Needed: the stub journal for the floating end of a belt conveyor's roller, 600 a year. It turns at about 710 rpm with the roller and carries one ball bearing, whose outer race stands still.

Measured outward from the roller's end face:
- The roller, in aluminium, has a reamed socket 8 mm H7 and 17 mm deep, with its mouth coned to 9 mm.
- The bearing has an 8 mm bore and spans 4.1 to 10.1 mm. Its inner race is 11.5 mm across and its seal reaches in to 10 mm.
- A fixed circlip lies between 3.1 and 4.1 mm, with lugs reaching in to 11.8 mm diameter.
- The bearing's housing ends at 12.5 mm. The floor of a blind seat may lie right there and must not be rubbed.

The inner race may not creep or walk off. A puller must be able to push on the journal to draw the bearing. Radial load is 100 N. The roller is washed hot every day.

The inner race turns under a load that stands still, so a loose race would creep round its seat. There is no room for a clamp beyond the bearing: only 2.4 mm remains to the housing's end. The seat is therefore ground to 8.005 mm for a light press fit, and a DIN 471 circlip in a 7.6 mm groove secures the race.

Flat against the bearing's face, that circlip could rub the seal: it turns and its lugs reach out to 14 mm diameter, while the seal stands still and begins at 10 mm. A stainless spacer, 8.1 mm bore, 9.8 mm across and 0.3 mm thick, therefore goes between race and circlip. It is a piece of its own, which the roller's designer is asked to add to the parts list. The groove starts at 10.4 mm to suit, and 0.8 mm of journal remains beyond it to hold the circlip.

The journal ends at 12.1 mm, 0.4 mm inside the housing, so it cannot rub the blind seat. A centre hole in that end serves the grinder and later the puller's spindle.

At the other end an 8.015 mm shank, 16 mm long, presses into the roller up to a 13 mm flange. It goes in wet with retaining compound, because an H7 socket may itself measure 8.015 mm and then gives no grip. The compound also keeps water off the bare aluminium in the socket. The flange is 2 mm thick and clears the fixed circlip by 1.1 mm. A 9.8 mm shoulder stops the race without touching the seal.

The material is stainless 304, for the washing. It is turned, ground between centres and passivated. Bending at the 7.6 mm relief beside the flange is 100 × 8.1 / 43 = 19 MPa.

The model, in CadQuery:

```python
"""Short journal."""

import math
import cadquery as cq

EDGE = 0.3  # broken edges
SOCKET_D = 8
DRILL_POINT = 140
CENTRE_ANGLE = 60
BEARING_BORE = 8
BEARING_W = 6
SHORT_RING_L = 11
SHORT_GAP = 1.5  # between the bearing's housing (the short ring) and the roller (the body); takes a puller's plate
SHORT_LIP = 2.4
SHANK_D, SHANK_L = SOCKET_D + 0.015, 16  # p6, lightly pressed into the body
FLANGE_D, FLANGE_T = 13, 2  # takes the press's sleeve and stops on the body
SHOULDER_D = 9.8  # bears on the inner race and clears the seal
SHORT_SHOULDER = SHORT_GAP + SHORT_RING_L - SHORT_LIP - BEARING_W
SHORT_SEAT_D = BEARING_BORE + 0.005  # shaft seat 698, k5, pressed on with a sleeve on the inner race
END_ROOM = 0.4  # the short journal ends inside its ring, clear of the floor of the frame's seat
SHORT_SEAT_L = BEARING_W + SHORT_LIP - END_ROOM
RELIEF_D, RELIEF_W = 7.6, 1  # run-out for the grinding wheel
SHANK_LEAD = 1
CENTRE_DRILL, CENTRE_DRILL_L, CENTRE_MOUTH = 1.6, 3.5, 3.35  # centre holes DIN 332 A for grinding
SPACER_T = 0.3  # between inner race and circlip; keeps the circlip's lugs off the seal
SHAFT_CLIP_GROOVE = 7.6
SHAFT_CLIP_SLOT = 0.9


def point_length(d, angle=DRILL_POINT):
    """Height of a cone of that diameter and included angle."""
    return d / 2 / math.tan(math.radians(angle / 2))


def centre_hole(d, depth, mouth):
    """The room that a drill leaves below z = 0, with a cone for a centre at its mouth."""
    return (
        cq.Workplane("XZ")
        .polyline([
            (0, 0),
            (0, -depth - point_length(d)),
            (d / 2, -depth),
            (d / 2, -point_length(mouth - d, CENTRE_ANGLE)),
            (mouth / 2, 0),
        ])
        .close()
        .revolve(360, (0, 0), (0, 1))
    )


def journal(shoulder, seat_d, seat_l):
    """Shank below z = 0; flange, shoulder and bearing seat above."""
    end = shoulder + seat_l
    return (
        cq.Workplane("XZ")
        .polyline([
            (0, -SHANK_L),
            (SHANK_D / 2 - EDGE, -SHANK_L),
            (SHANK_D / 2, -SHANK_L + SHANK_LEAD),
            (SHANK_D / 2, -RELIEF_W),
            (RELIEF_D / 2, -RELIEF_W),
            (RELIEF_D / 2, 0),
            (FLANGE_D / 2, 0),
            (FLANGE_D / 2, FLANGE_T),
            (SHOULDER_D / 2, FLANGE_T),
            (SHOULDER_D / 2, shoulder),
            (RELIEF_D / 2, shoulder),
            (RELIEF_D / 2, shoulder + RELIEF_W),
            (seat_d / 2, shoulder + RELIEF_W),
            (seat_d / 2, end - EDGE),
            (seat_d / 2 - EDGE, end),
            (0, end),
        ])
        .close()
        .revolve(360, (0, 0), (0, 1))
    )


clip_groove = (
    cq.Workplane("XY", origin=(0, 0, SHORT_SHOULDER + BEARING_W + SPACER_T))
    .circle(SHOULDER_D / 2)
    .circle(SHAFT_CLIP_GROOVE / 2)
    .extrude(SHAFT_CLIP_SLOT)
)
centre = centre_hole(CENTRE_DRILL, CENTRE_DRILL_L, CENTRE_MOUTH)

result = (
    journal(SHORT_SHOULDER, SHORT_SEAT_D, SHORT_SEAT_L)
    .cut(centre.rotate((0, 0, 0), (1, 0, 0), 180).translate((0, 0, -SHANK_L)))
    .cut(clip_groove)  # circlip groove
    .cut(centre.translate((0, 0, SHORT_SHOULDER + SHORT_SEAT_L)))  # also takes a puller's spindle
)
```
